This is the middle section of a small rudder servo's case, between two covers; it passes a 24 × 12.5 mm tray opening and sees spray. Measured from the middle of its length and up from its lower face, it holds a motor (8 × 10 × 12 mm, 4 mm boss, front face at 10.35) at x = 6.2, a fixed 1.2 mm gear pin at x = 0.5 from 8.4 upwards, and at x = -5.5 a 9 mm square potentiometer (3.2 mm spigot, front at 8.2) under a 2 × 4 × 2 mm bush whose top is at 11.0. The upper seam is at 11.3, a 9.57 mm wheel turns round the pin from 11.2 up, a gear over the bush with its underside at 12.05 may be pushed down with 40 N, four 1.2 mm screws pass at (±10.1, ±4.4), and three 1.2 mm cores leave at the potentiometer end; 40,000 a year.

Every shaft centre below the gears depends on this part, so I put them all in one moulded deck. PA6-GF30 is stiff enough for 0.8 mm walls, and 40,000 a year pays for the mould.

The body is 23.4 × 12 mm at the lower seam and tapers upwards by 0.5° for draft. The bush is pressed into a 3.96 mm seat and the pin into a 1.19 mm hole, each in a boss under the deck. Tight holes centre the motor's boss and the potentiometer's spigot. A cross wall and two ribs take the motor's flats, and four ribs grip the potentiometer.

The wheel lies in a well 0.3 mm deep. Beside it a collar, open towards the wheel, stands 0.05 mm under the other gear and takes the 40 N. Channels lead the long screws up to the deck, and lips on top locate the cover. A notch 1.0 mm high squeezes the 1.2 mm cores. That holds the lead but doesn't seal it, so the notch is filled with silicone. Both seams are flat faces, and spray would creep in through them if they met bare, so each gets a 0.3 mm bead of the same silicone all round before its cover is screwed down; the lower bead joins the filling of the notch. The beads lie along the outer edge, outside the screws and away from the wheel, and what squeezes out is wiped off flush, because the tray leaves only 0.25 mm a side. The silicone is a low-volatile alkoxy grade for electronics, as the acid or oxime from other kinds can attack the brass gears and the board, and silicone vapour shut in the case would foul the motor's brushes.

CAD program (build123d, mm):

```python
"""Middle case. The solid's z = 0 is its lower face; the heights named _Z count from the underside of the bottom cover, 3.8 lower."""

import math
from build123d import *

CASE_L = 23.4
CASE_W = 12
WALL, CORNER_R, EDGE_R, INNER_R, DRAFT = 0.8, 0.8, 0.15, 0.25, 0.5
SLOPE = math.tan(math.radians(DRAFT))
BOTTOM_H = 3.8
SEAM_Z = 15.1  # both seams are flat, and sealed with a 0.3 bead of silicone along the outer edge
MIDDLE_H = SEAM_Z - BOTTOM_H
TOP_L = CASE_L - 2 * MIDDLE_H * SLOPE
SCREW_X, SCREW_Y = 10.1, 4.4
SCREW_SPOTS = [(sx * SCREW_X, sy * SCREW_Y) for sx in (-1, 1) for sy in (-1, 1)]
SCREW_HEAD_D = 2
SCREW_HOLE_D = 1.4
GUIDE_R, GUIDE_SLOT, GUIDE_MOUTH_D, GUIDE_FROM = 1.6, 0.9, 2.3, 1  # channels that lead the screws up to the deck
LIP_H = 0.8
ARC_LIP_H = 0.5
LIP_T = 0.8
PILOT_PLAY = 0.02
LEAD_IN = 0.3
WELL_D, WELL_DEPTH = 10, 0.3  # the first wheel lies in a well of the deck
WELL_Z = SEAM_Z - WELL_DEPTH
UNDER_DECK_Z = WELL_Z - WALL
MODULE = 0.3
MOTOR_PINION, FIRST_WHEEL = (MODULE, 7, 0.6, 2.94), (MODULE, 31, -0.6, 9.57)
PINION, WHEEL = (MODULE, 8, 0.53, 3.24), (MODULE, 32, -0.53, 9.9)  # second, third and last stage
FIRST_B = 0.6
INTERFERENCE = 0.02
PIN_PRESS = 0.01
BREAK = 0.1
END_PLAY = 0.05
DECK_GAP = 0.2
WHEEL_GAP = 0.25
OUTPUT_X = -5.5
PIN_X = OUTPUT_X + MODULE * (PINION[1] + WHEEL[1]) / 2
MOTOR_X = PIN_X + MODULE * (MOTOR_PINION[1] + FIRST_WHEEL[1]) / 2
FIRST_Z = WELL_Z + DECK_GAP
SECOND_Z = FIRST_Z + FIRST_B + WHEEL_GAP
PIN_D = 1.2
PIN_SEAT = 2.6
PIN_BOSS_D = 2.8
THRUST_BORE, THRUST_D, THRUST_TO = 4.4, 6, 1
BUSH_D, BUSH_L, BUSH_PRESS, BUSH_BOSS_D = 4, 2, 0.04, 5.6  # the lower bearing, a sintered bush in the deck
POST_R = 1.3
ROOM_END = TOP_L / 2 - WALL
WHEEL_ROOM_R = 5.2  # the round room in the top cover, which the curved lip fits
MOTOR_D = 10
MOTOR_FLATS = 8
MOTOR_BOSS_D = 4
MOTOR_PLAY, MOTOR_SINK, MOTOR_RIB_Y, MOTOR_RIB_H, RIB_T = 0.05, 0.15, 1.8, 6, 0.7
MOTOR_Z = UNDER_DECK_Z + MOTOR_SINK
POT_W = 9
POT_SPIGOT_D = 3.2
POT_RIB_X = 1.6
POT_RIB_H = 6
POT_PRESS = 0.04
POT_Z = WELL_Z - BUSH_L - WALL
NOTCH_W = 4.2
NOTCH_H = 1
UP = (Align.CENTER, Align.CENTER, Align.MIN)
DOWN = (Align.CENTER, Align.CENTER, Align.MAX)


def shell_inside():
    """The plan of the room at the lower seam."""
    with BuildSketch() as plan:
        RectangleRounded(CASE_L - 2 * WALL, CASE_W - 2 * WALL, CORNER_R)
    return plan.sketch


def corner_block(x, y, radius):
    """The plan of a block that reaches from that radius round a screw out over the corner of the case."""
    reach = CASE_W / 2
    with BuildSketch() as plan:
        with Locations((x + math.copysign(reach / 2 - radius, x), y + math.copysign(reach / 2 - radius, y))):
            RectangleRounded(reach, reach, radius)
    return plan.sketch


def hollow(plan, depth):
    """The drafted room inside a shell, with its inside corners rounded."""
    with BuildPart() as room:
        extrude(plan, amount=depth, taper=DRAFT)
        fillet(room.edges().group_by(Axis.Z)[-1 if depth > 0 else 0], INNER_R)
    return room.part


def screw_guide(x, y):
    """A channel that hangs from the deck at z = 0. It is slit toward the inside of the case; at the motor end the can closes it."""
    length = UNDER_DECK_Z - BOTTOM_H - GUIDE_FROM
    inside_x, slot = (MOTOR_X, SCREW_HOLE_D - BREAK) if x > 0 else (OUTPUT_X, GUIDE_SLOT)
    with BuildPart() as guide:
        with BuildSketch():
            add(corner_block(x, y, GUIDE_R))
            RectangleRounded(CASE_L - WALL, CASE_W - WALL, CORNER_R, mode=Mode.INTERSECT)
        extrude(amount=-length, taper=DRAFT)
        with Locations((MOTOR_X, 0)):
            Cone(MOTOR_D / 2 + BREAK + length * SLOPE, MOTOR_D / 2 + BREAK, length, align=DOWN, mode=Mode.SUBTRACT)
        with BuildSketch(Plane.XY.offset(-length)):
            with Locations((x, y)):
                Rectangle(2 * GUIDE_R, slot + 2 * length * SLOPE, rotation=math.degrees(math.atan2(-y, inside_x - x)), align=(Align.MIN, Align.CENTER))
        extrude(amount=length, taper=DRAFT, mode=Mode.SUBTRACT)
        with Locations((x, y)):
            Cone(SCREW_HOLE_D / 2 + length * SLOPE, SCREW_HOLE_D / 2, length, align=DOWN, mode=Mode.SUBTRACT)
        with Locations((x, y, -length)):
            Cone(GUIDE_MOUTH_D / 2, SCREW_HOLE_D / 2, GUIDE_FROM, align=UP, mode=Mode.SUBTRACT)
    return guide.part


ceiling, well = UNDER_DECK_Z - BOTTOM_H, WELL_Z - BOTTOM_H
under_deck = Plane.XY.offset(ceiling)
pocket = MOTOR_FLATS / 2 + MOTOR_PLAY
with BuildPart() as case:
    with BuildSketch():
        RectangleRounded(CASE_L, CASE_W, CORNER_R + MIDDLE_H * SLOPE)
    extrude(amount=MIDDLE_H, taper=DRAFT)
    add(hollow(shell_inside(), ceiling), mode=Mode.SUBTRACT)
    # Motor pocket: the can's face is sunk into the deck, and a cross wall and two ribs take its flats
    with BuildSketch(under_deck.offset(MOTOR_SINK)):
        with Locations((MOTOR_X, 0)):
            Circle(MOTOR_D / 2 + MOTOR_PLAY)
            Rectangle(2 * pocket, CASE_W, mode=Mode.INTERSECT)
    extrude(amount=-MOTOR_SINK - INNER_R, mode=Mode.SUBTRACT)
    with BuildSketch(under_deck):
        with Locations((MOTOR_X - pocket, 0)):
            Rectangle(WALL, CASE_W - WALL, align=(Align.MAX, Align.CENTER))
        with Locations(*[(MOTOR_X + pocket, side * MOTOR_RIB_Y) for side in (-1, 1)]):
            Rectangle(CASE_L / 2 - WALL / 2 - MOTOR_X - pocket, WALL, align=(Align.MIN, Align.CENTER))
    extrude(amount=-MOTOR_RIB_H, taper=DRAFT)
    # Four ribs grip the potentiometer
    grip = POT_W / 2 - POT_PRESS
    for side in (-1, 1):
        with BuildSketch(*[Plane.YZ.offset(OUTPUT_X + way * POT_RIB_X) for way in (-1, 1)]):
            outline = [(grip, ceiling), (grip, ceiling - POT_RIB_H + 2 * LEAD_IN), (grip + LEAD_IN, ceiling - POT_RIB_H),
                       (CASE_W / 2 - WALL / 2, ceiling - POT_RIB_H), (CASE_W / 2 - WALL / 2, ceiling)]
            Polygon([(side * y, z) for y, z in outline[::side]], align=None)
        extrude(amount=RIB_T / 2, both=True)
    # Channels for the four screws, which take the place of the room's fillet
    with Locations(*[(x, y, ceiling) for x, y in SCREW_SPOTS]):
        Cylinder(SCREW_HEAD_D / 2, WALL, align=DOWN, mode=Mode.SUBTRACT)
    with Locations((0, 0, ceiling)):
        add([screw_guide(x, y) for x, y in SCREW_SPOTS])
    # Lips that locate the top cover
    with BuildSketch(Plane.XY.offset(MIDDLE_H)):
        with Locations((OUTPUT_X, 0)):
            Circle(WHEEL_ROOM_R - PILOT_PLAY)
            Circle(WHEEL_ROOM_R - PILOT_PLAY - LIP_T, mode=Mode.SUBTRACT)
            Rectangle(CASE_W, CASE_W, align=(Align.MIN, Align.CENTER), mode=Mode.SUBTRACT)
    extrude(amount=ARC_LIP_H)
    chamfer(case.edges().group_by(Axis.Z)[-1], EDGE_R)
    with BuildSketch(Plane.XY.offset(MIDDLE_H)):
        with Locations((ROOM_END - PILOT_PLAY, 0)):
            Rectangle(LIP_T, 2 * (SCREW_Y - POST_R - PILOT_PLAY), align=(Align.MAX, Align.CENTER))
    extrude(amount=LIP_H)
    chamfer(case.edges().group_by(Axis.Z)[-1], LEAD_IN)
    # Well of the first wheel, with the thrust face, boss and hole of the middle pin
    thrust_h = DECK_GAP - END_PLAY
    with Locations((PIN_X, 0, well)):
        Cylinder(WELL_D / 2, WELL_DEPTH, align=UP, mode=Mode.SUBTRACT)
        Cylinder(PIN_BOSS_D / 2, thrust_h, align=UP)
    with BuildSketch(under_deck):
        with Locations((PIN_X, 0)):
            Circle(PIN_BOSS_D / 2)
    extrude(amount=-PIN_SEAT, taper=DRAFT)
    with Locations((PIN_X, 0, well + thrust_h)):
        Cylinder((PIN_D - PIN_PRESS) / 2, PIN_SEAT + thrust_h, align=DOWN, mode=Mode.SUBTRACT)
        Cone(PIN_D / 2 - BREAK, PIN_D / 2 + BREAK, LEAD_IN, align=DOWN, mode=Mode.SUBTRACT)
    # A push on the gear over the bush goes into this collar, which is open toward the first wheel
    with BuildSketch(Plane.XY.offset(MIDDLE_H)):
        with Locations((OUTPUT_X, 0)):
            Circle(THRUST_D / 2)
            Circle(THRUST_BORE / 2, mode=Mode.SUBTRACT)
        with Locations((OUTPUT_X + THRUST_TO, 0)):
            Rectangle(THRUST_D, THRUST_D, align=(Align.MIN, Align.CENTER), mode=Mode.SUBTRACT)
    extrude(amount=SECOND_Z - END_PLAY - SEAM_Z, taper=DRAFT)
    # Boss and seat of the output's lower bush
    with BuildSketch(under_deck):
        with Locations((OUTPUT_X, 0)):
            Circle(BUSH_BOSS_D / 2)
    extrude(amount=-BUSH_L, taper=DRAFT)
    with Locations((OUTPUT_X, 0, well)):
        Cylinder((BUSH_D - BUSH_PRESS) / 2, BUSH_L, align=DOWN, mode=Mode.SUBTRACT)
        Cone((BUSH_D - BUSH_PRESS) / 2, BUSH_D / 2 + BREAK, WELL_DEPTH, align=UP, mode=Mode.SUBTRACT)
    # Tight holes centre the potentiometer and the motor, and four more pass the screws
    for x, z, d in [(OUTPUT_X, POT_Z, POT_SPIGOT_D - INTERFERENCE), (MOTOR_X, MOTOR_Z, MOTOR_BOSS_D - INTERFERENCE)]:
        with Locations((x, 0, z - BOTTOM_H)):
            Cylinder(d / 2, SEAM_Z - z, align=UP, mode=Mode.SUBTRACT)
            Cone(d / 2 + LEAD_IN / 2, d / 2, LEAD_IN, align=UP, mode=Mode.SUBTRACT)
    with Locations(*[(x, y, ceiling) for x, y in SCREW_SPOTS]):
        Cylinder(SCREW_HOLE_D / 2, MIDDLE_H - ceiling, align=UP, mode=Mode.SUBTRACT)
    # Notch that grips the lead against the bottom cover's rim
    with Locations((-CASE_L / 2, 0, 0)):
        Box(4 * WALL, NOTCH_W, NOTCH_H, align=UP, mode=Mode.SUBTRACT)

result = case.part
```
